A black crest sits in a pocket on the front of a white toy robot's hips. 100,000 are needed a year.

Datum: centre of the pocket's floor, x across, z up.
- The pocket follows this outline with 0.15 mm to spare: top through (-8, 7), (0, 7.5), (8, 7); sides through (±10.8, 5.3), (±11.3, 2), (±7.5, -5.5), (±2.3, -11.3); tip at (0, -12). It widens 1 degree outward, and its floor has a 0.6 mm corner radius.
- The pocket is 4.5 to 7 mm deep. The crest must stand proud of it and look faceted.
- The floor is 1.2 mm thick and open from behind. It has a 3 mm hole at the datum and 2.4 mm holes at x = ±6.
- The line's stock screw is thread-forming, 2.6 × 8.
- It must stay on under a 90 N pull and an 850 mm drop, and show no moulding scar.

The crest is small enough to be swallowed, so the 90 N pull decides how it is held. A screw from behind enters a 5.2 mm boss on the datum. It bites with about 4.7 mm of full thread, so 90 N gives 2.3 MPa of shear.

It is moulded in black ABS, which needs no paint. The body stands 8.3 mm from the floor, and a three-sided point rises to 10 mm, clear of the deepest rim. The back is cored 7 mm deep, leaving side walls of about 1.2 mm and up to 3 mm under the point. The screw's pilot runs 8 mm deep, into the thick of the point.

Two 1.8 mm pegs pass through the outer holes. The mould is gated on the tip of one, so the scar ends up inside the robot. A 0.4 mm chamfer round the hidden rim clears the radius of the pocket's floor.

The model, in FreeCAD:

```python
"""Pelvis shield."""

import math
import FreeCAD as App
import Part
from FreeCAD import Vector

WALL = 1.2
DRAFT, DRAFT_MIN = 2, 0.6  # of the skins, outside and in; of boss, pegs and pilot
CORNER_R, ROOT_R = WALL / 2, WALL / 4  # inside corners between walls, and at the roots of ribs
SCREW_D = 2.6
PILOT_D = 2.2
BOSS_D = 2 * SCREW_D
SHIELD = [[(-8, 7), (0, 7.5), (8, 7)], [(10.8, 5.3), (11.3, 2), (7.5, -5.5), (2.3, -11.3)], [(0, -12)], [(-2.3, -11.3), (-7.5, -5.5), (-11.3, 2), (-10.8, 5.3)]]
TRIM_EDGE = 0.4
TRIM_PEG_X = 6
TRIM_PEG_D = 1.8
FLOOR_Y = -7
ROOT_Y = FLOOR_Y - 0.5  # boss and pegs end inside the front wall


def slope(degrees):
    return math.tan(math.radians(degrees))


def outline(runs, y, grow=0.0):
    """A closed wire at y through runs of points (x, z), moved outward by grow; a run of several points is a curve."""
    flat = [Vector(p[0], p[1], 0) for run in runs for p in run]
    turn = math.copysign(1, sum(a.cross(b).z for a, b in zip(flat, flat[1:] + flat[:1])))
    moved = []
    for before, p, after in zip(flat[-1:] + flat, flat, flat[1:] + flat[:1]):
        a = (p - before).normalize().cross(Vector(0, 0, turn))
        b = (after - p).normalize().cross(Vector(0, 0, turn))
        q = p + (a + b) * (grow / max(1 + a.dot(b), 0.2))
        moved.append(Vector(q.x, y, q.y))
    edges, k = [], 0
    for run in runs:
        points, k = moved[k:k + len(run)], k + len(run)
        if len(points) > 1:
            parameters = [0.0]
            for a, b in zip(run, run[1:]):
                parameters.append(parameters[-1] + math.dist(a, b))
            curve = Part.BSplineCurve()
            curve.interpolate(Points=points, Parameters=parameters)
            edges.append(curve.toShape())
        edges.append(Part.LineSegment(points[-1], moved[k % len(moved)]).toShape())
    return Part.Wire(edges)


def prism(runs, y0, y1, draft=1.0, grow=0.0):
    """An outline in x and z drawn from y0 to y1, narrowing by draft on the way; it has its size (plus grow) at y0."""
    ends = [(y0, grow), (y1, grow - abs(y1 - y0) * slope(draft))]
    return Part.makeLoft([outline(runs, y, more) for y, more in ends], True, True)


def post(start, end, d, draft=1.0):
    """A round post, d across at start, that narrows by draft toward end (and widens, if draft is negative)."""
    way = Vector(*end) - Vector(*start)
    return Part.makeCone(d / 2, d / 2 - way.Length * slope(draft), way.Length, Vector(*start), way)


def cushion(runs, y0, y1, edge, grow=0.0):
    """A prism from y0 to y1 whose far edge is bevelled."""
    way, long = math.copysign(1, y1 - y0), abs(y1 - y0)
    levels = [(y0, grow), (y1 - way * edge, grow - (long - edge) * slope(DRAFT)), (y1, grow - long * slope(DRAFT) - edge)]
    return Part.makeLoft([outline(runs, y, more) for y, more in levels], True, True)


def scaled(runs, factor):
    return [[(x * factor, z * factor) for x, z in run] for run in runs]


def eased(room, radius=CORNER_R):
    """The room with its end edges and its two sharp upper corners rounded."""
    edges = [e for e in room.Edges if e.BoundBox.YLength < 1 or abs(e.CenterOfMass.x) > 9]
    return room.makeFillet(radius, edges)


def peg(x):
    """A locating peg with a bevelled tip."""
    shank = post((x, WALL - 0.2, 0), (x, ROOT_Y, 0), TRIM_PEG_D, -DRAFT_MIN)
    tip = post((x, WALL - 0.2, 0), (x, WALL, 0), TRIM_PEG_D, 45)
    return shank.fuse(tip)


def trim_shell(outside, hollow):
    """A trim, cored from behind round its screw boss and its two pegs."""
    boss = post((0, 0, 0), (0, ROOT_Y, 0), BOSS_D, -DRAFT_MIN)
    trim = outside.cut(eased(hollow)).fuse([boss, peg(-TRIM_PEG_X), peg(TRIM_PEG_X)])
    # The circles where boss and pegs meet the front wall
    roots = [e for e in trim.Edges if abs(e.CenterOfMass.y - FLOOR_Y) < 0.01 and abs(e.CenterOfMass.z) < 0.01]
    return trim.makeFillet(ROOT_R, roots)


def trim_rim(runs):
    return prism(runs, -TRIM_EDGE, 0, 45)


# A raised three-sided point inside the rim
point = Part.makeLoft([outline(scaled(SHIELD, f), y) for y, f in ((-8, 0.72), (-9, 0.66), (-10, 0.2))], True, True)
outside = cushion(SHIELD, -TRIM_EDGE, -8.3, 0.6).fuse([trim_rim(SHIELD), point])

shield = trim_shell(outside, prism(SHIELD, 1, FLOOR_Y, DRAFT, -WALL))
# The cored hole of a thread-forming screw
shield = shield.cut(post((0, 0, 0), (0, -8, 0), PILOT_D, DRAFT_MIN))

result = shield
Part.show(result)
```
